This bevel gear drives the spindle of a lathe's driven tool holder from an input shaft at right angles, at equal speed. It carries 44 Nm in both directions at up to 6,000 rpm, in grease. We need 400 a year.

Distances run rearward along the spindle from where the axes cross.
- **Pinion:** 22 teeth, module 2.5 at the large end, 35° right-hand spiral, 20° pressure angle, 11.3 mm face width. The pair needs 0.1 mm backlash.
- **Spindle:** 22 mm h5 seat with two opposite keys, 6 mm wide and 2.5 mm proud, from 19.5 to 33.5 mm. It enters the gear from the front, keys fitted.
- **Shims:** one of 22 x 32 mm bears on the front at 19.5 mm, one of 20 x 28 mm on the back at 35 mm.
- **Room:** the gear goes in from the rear through a 60 mm bore; beyond 32.25 mm a cover leaves 40 mm.

Equal speeds and the given pinion ask for 22 teeth on a 45° pitch cone, 55 mm in pitch diameter, with a left-hand spiral.  I use 16MnCr5, case-hardened for hard flanks over a tough core. The blank is turned, the teeth are milled on five axes, and bore and back are ground after hardening.

The keyways are open at the small end, where the keyed spindle enters, and run right through so that they can be broached. They measure 27.6 mm across, which clears each key by 0.3 mm and leaves about 2.5 mm under the tooth roots at the small end. Each key carries 44 / 0.011 / 2 = 2 kN on 14 x 2.5 mm, or 57 MPa if they share evenly.

The spiral pushes the gear forward or back as the drive reverses, so both ends have flat faces for the shims. The 34 mm hub clears the cover by 3 mm, and the 57 mm outside clears the housing bore by 1.5 mm.

The part in CadQuery (millimetres):

```python
"""Spindle gear."""

from math import acos, asin, atan, cos, dist, log, pi, radians, sin, sqrt, tan
import cadquery as cq

GEAR_SHIM = (22, 32, 0.5)
MODULE, TEETH, SPIRAL, PRESSURE, BACKLASH, GEAR_D = 2.5, 22, 35, 20, 0.1, 57
CONE = MODULE * TEETH / sqrt(2)
TIP_ANGLE, FLANK_END, ROOT_ANGLE = 48.1, 41.8, 40.5
TOE = 19.5
HEEL = 31
GEAR_BACK = 35
GEAR_HUB = 34
KEY = (14, 6, 6)
KEY_HUB = 2.8


def chamfered(*points):
    """A line of (r, z) corners; a third number chamfers that corner."""
    line = []
    for k, (r, z, *c) in enumerate(points):
        if not c:
            line.append((r, z))
        for other in (points[k - 1], points[(k + 1) % len(points)]) if c else ():
            share = c[0] / dist((r, z), other[:2])
            line.append((r + (other[0] - r) * share, z + (other[1] - z) * share))
    return line


TOOTH_RIM = [(TOE * tan(radians(TIP_ANGLE)), TOE), (GEAR_D / 2, GEAR_D / 2 / tan(radians(TIP_ANGLE))), (GEAR_D / 2, CONE * sqrt(2) - GEAR_D / 2), (CONE * sqrt(2) - HEEL, HEEL)]
GEAR_OUT = chamfered(*TOOTH_RIM, (GEAR_HUB / 2, HEEL, 1), (GEAR_HUB / 2, GEAR_BACK, 0.5), (GEAR_SHIM[0] / 2, GEAR_BACK))[:-1]
GEAR_IN = [(GEAR_SHIM[0] / 2 + 0.5, TOE), (GEAR_SHIM[0] / 2, TOE + 0.5), (GEAR_SHIM[0] / 2, GEAR_BACK)]


def tooth_gap(hand):
    """One gap: spherical involute flanks along a logarithmic spiral."""
    base = asin(cos(atan(tan(radians(PRESSURE)) / cos(radians(SPIRAL)))) / sqrt(2))

    def involute(cone):
        return acos(cos(cone) / cos(base)) / sin(base) - acos(tan(base) / tan(cone))

    def point(z, angle, side):
        cone = radians(angle)
        half = pi / (2 * TEETH) + BACKLASH / (2 * MODULE * TEETH) + involute(cone) - involute(pi / 4)
        turn = side * half + hand * sqrt(2) * tan(radians(SPIRAL)) * log(z / cos(cone) / ((CONE + TOE * sqrt(2)) / 2))
        return z * tan(cone) * cos(turn), z * tan(cone) * sin(turn)

    flank = [FLANK_END + k * (TIP_ANGLE + 0.7 - FLANK_END) / 4 for k in range(5)]
    section = [*[(angle, 1) for angle in flank[::-1]], (ROOT_ANGLE + 0.3, 0.62), (ROOT_ANGLE, 0), (ROOT_ANGLE + 0.3, -0.62), *[(angle, -1) for angle in flank]]
    steps = [0, 2, 4, 6, 7.6, 8.8, 9.4, 10, 11.2, 12.8, 14.8, 16.8, 18.8]
    wires = [
        cq.Workplane("XY", origin=(0, 0, z))
        .spline([point(z, *spot) for spot in section], parameters=steps)
        .close()
        .val()
        for z in range(19, 32, 3)
    ]
    return cq.Solid.makeLoft(wires)


gap = tooth_gap(-1)
gaps = cq.Workplane("XY").polarArray(0, 0, 360, TEETH).eachpoint(lambda loc: gap.moved(loc))
keyway = cq.Workplane("XY").box(GEAR_SHIM[0] + 2 * KEY_HUB, KEY[1], GEAR_BACK, centered=(True, True, False))

result = (
    cq.Workplane("XZ")
    .polyline([*GEAR_OUT, *GEAR_IN[::-1]])
    .close()
    .revolve(360, (0, 0, 0), (0, 1, 0))
    .cut(gaps)
    .cut(keyway)
)
```
